One of four cold screens that keep pump oil from flying straight through a liquid nitrogen trap. Air must still pass easily, both inside and outside this one. Heights are from the pump face, and all screens share one axis.

- Below: a screen with a hole of radius 180 mm at height 30 mm.
- Above: a round screen of radius 146 mm with its edge at 175 mm, then the outlet of radius 200 mm at 325 mm.
- With these, no straight line may run from the lower hole to the outlet.
- Around it: the nitrogen vessel's inner wall, 480 mm bore.
- Support and cooling: four copper bar arms, 3 mm thick and 90° apart, with top edges at 94.2 mm. Their edges can be shaped to suit the screen.
- Oil and ice freeze on it in vacuum near -196 °C. When warm it is washed with solvent, which must drain to the pump opening.
- 60 a year.

Two sight lines set the ring's width. One passes the lower hole's edge and the ring's rim. With the rim at radius 191 mm and height 144 mm, it reaches 191 + (11/114) × 181 = 208 mm at the outlet and misses the 200 mm opening. A rim under about 188 mm would let it in. The other passes the ring's hole and the round screen above. With a hole of radius 115 mm it arrives at 204 mm; a hole over 117 mm would open a path.

Air keeps π × 115² = 41,500 mm² through the hole and π × (240² − 191²) = 66,300 mm² round the rim.

The ring rises outward at 35°, so solvent runs in to the hole and drops through the larger one below. A flat land 4.7 mm wide round the hole sits on the bar arms, where the screen is brazed.

Copper, 0.8 mm thick, carries heat to the four arms far better than stainless steel. The ring is an open cone, so it is spun on a simple mandrel and trimmed at rim and bore.

The model, in OpenSCAD:

```openscad
// Ring screen. z = 0 is the upper face of its land, 95 mm above the pump face.

$fn = 360;

SCREEN_T = 0.8;
SCREEN_BEND = 4;
SCREEN_LAND = 6;
RING_HOLE_R = 115;
RING_R = 191;
RING_CONE = 35;
RING_SLOPE = tan(RING_CONE);

BEND_STEPS = 12;

function reversed(points) = [for (i = [len(points) - 1 : -1 : 0]) points[i]];

// The screen's line, moved out by a distance below its inside; the bend keeps its centre.
function ring_screen_line(out = 0) =
    let (
        land = RING_HOLE_R + SCREEN_LAND,
        bend_x = land - SCREEN_BEND * tan(RING_CONE / 2),
        bend_r = SCREEN_BEND + out
    )
    [
        [RING_HOLE_R, -out],
        for (i = [0 : BEND_STEPS])
            let (a = RING_CONE * i / BEND_STEPS)
            [bend_x + bend_r * sin(a), SCREEN_BEND - bend_r * cos(a)],
        [RING_R + out * sin(RING_CONE),
         (RING_R - land) * RING_SLOPE - out * cos(RING_CONE)]
    ];

// The section of a sheet that lies on one side of a line.
module sheet_section(thickness) {
    polygon(concat(ring_screen_line(), reversed(ring_screen_line(thickness))));
}

rotate_extrude()
    sheet_section(SCREEN_T);
```
